Inside the right column of a tray rack stands one load-bearing member, hidden by plastic covers. It leans back 4°. 120 a year.

Datum: the middle of its lower end; heights are vertical.

- Ends: square to its length, 687 mm apart in height. A solid block enters each and is held by two M5 screws from the outer face, 14 and 38 mm from the end.
- Three tray brackets on the inner face, each on two M5 screws, level with each other and 46 mm apart, at heights of 56, 285 and 514 mm. The front edge of a tray may hold 10 kg, which puts 50 N and 13 Nm on each bracket.
- Room: cables run 34 mm ahead of and behind its axis. Its inner face is 224 mm from the rack's axis and its foot 26 mm ahead of it; the cover's round inside has a radius of 251.5 mm.

Three brackets at 13 Nm add up to 39 Nm of fore-and-aft bending, so the long side of the section should lie that way. Box tube of 60 x 20 x 2 mm fits between the cables. At a pair of bracket holes it keeps 3,700 mm³, which gives 10.5 MPa. It can't be much deeper: at 25 mm its front outer corner would lie 255 mm from the rack's axis, outside the cover.

This is a stock extrusion in 6063, so the part is only sawn to 688.7 mm and drilled in a jig.

A 2 mm wall would hold just two and a half turns of an M5 thread. The six bracket holes are therefore 7 mm, for rivet nuts. As the tube leans, the front hole of each pair lies 3.2 mm lower along it, which brings the two level. The four 5.5 mm holes for the end blocks go through the outer wall only.

The part in CadQuery (millimetres):

```python
"""Right core, built upright: from the middle of its lower end Z runs along the tube, which leans back only in the rack; X is forward, Y toward the rack's axis."""

import math
import cadquery as cq

COLUMN_LEAN = 4
CORE = (60, 20, 2)
CORE_FROM = 272
CORE_TO = 959
PLUG_CROSS = (14, 38)
TRAY_H = 28
TRAY_Z, TRAY_PITCH, TRAYS = 290, 229, 3
BRACKET_SCREWS = 46
BRACKET_SCREW_H = 10
CLEAR = {3: 3.4, 4: 4.5, 5: 5.5, 6: 6.6, 8: 9}
RIVET_NUT_HOLE = 7
SIDES = (1, -1)  # left, right


def sin(degrees):
    return math.sin(math.radians(degrees))


def cos(degrees):
    return math.cos(math.radians(degrees))


TRAY_LEVELS = [TRAY_Z + k * TRAY_PITCH for k in range(TRAYS)]
BRACKET_SCREW_Z = [z + TRAY_H + BRACKET_SCREW_H for z in TRAY_LEVELS]
CORE_L = (CORE_TO - CORE_FROM) / cos(COLUMN_LEAN)

CORE_NUTS = [(end * BRACKET_SCREWS / 2 * cos(COLUMN_LEAN), (z - CORE_FROM) / cos(COLUMN_LEAN) - end * BRACKET_SCREWS / 2 * sin(COLUMN_LEAN)) for z in BRACKET_SCREW_Z for end in SIDES]  # across, along
CORE_CROSS = [*PLUG_CROSS, *(CORE_L - z for z in PLUG_CROSS)]
side = -1

width, depth, wall = CORE
core = (
    cq.Workplane("XY")
    .rect(width, depth)
    .rect(width - 2 * wall, depth - 2 * wall)
    .extrude(CORE_L)
)
nut_holes = (
    cq.Workplane("XZ", origin=(0, -side * depth / 2, 0))
    .pushPoints(CORE_NUTS)
    .circle(RIVET_NUT_HOLE / 2)
    .extrude(-side * wall)
)
cross_holes = (
    cq.Workplane("XZ", origin=(0, side * depth / 2, 0))
    .pushPoints([(0, z) for z in CORE_CROSS])
    .circle(CLEAR[5] / 2)
    .extrude(side * wall)
)

result = core.cut(nut_holes).cut(cross_holes)
```
